- Holds a radio receiver under the circuit board of a small indoor quadcopter, for good.
- The receiver is a flat module, 15.5 x 11 x 0.7 mm, with chips 0.9 mm high on its far side. It weighs 0.48 g.
- From the board's underside to the nearest part below there are 4.2 mm, and the chips must not touch that part.
- A hard landing of about 24 g pulls on the receiver with 0.1 N. The motors shake it all the time.
- Wires are soldered to the receiver near its edge.
- Fitted by hand, in seconds, with no curing time.

A pull of 0.1 N is tiny, so the joint can be chosen for quick fitting. Double-sided foam tape sticks at once, gives a little under vibration and keeps the two boards apart. Glue would need time to set.

The piece is 12 x 9 mm, which leaves 1.75 mm free at each end of the receiver and 1 mm along each side, so no adhesive shows at the edges. Its area of about 107 mm² sees only 0.001 MPa in a hard landing.

At 1 mm thick it puts the chips' faces 1 + 0.7 + 0.9 = 2.6 mm below the board, with 1.6 mm left to the part underneath. It is die cut from a roll, and the corners are rounded to 1 mm so that they are less apt to peel.

The model, in CadQuery:

```python
"""Receiver tape."""

import cadquery as cq

TAPE_L, TAPE_W, TAPE_T, TAPE_CORNER = 12, 9, 1, 1

result = (
    cq.Workplane("XY")
    .box(TAPE_L, TAPE_W, TAPE_T, centered=(True, True, False))
    .edges("|Z")
    .fillet(TAPE_CORNER)
)
```
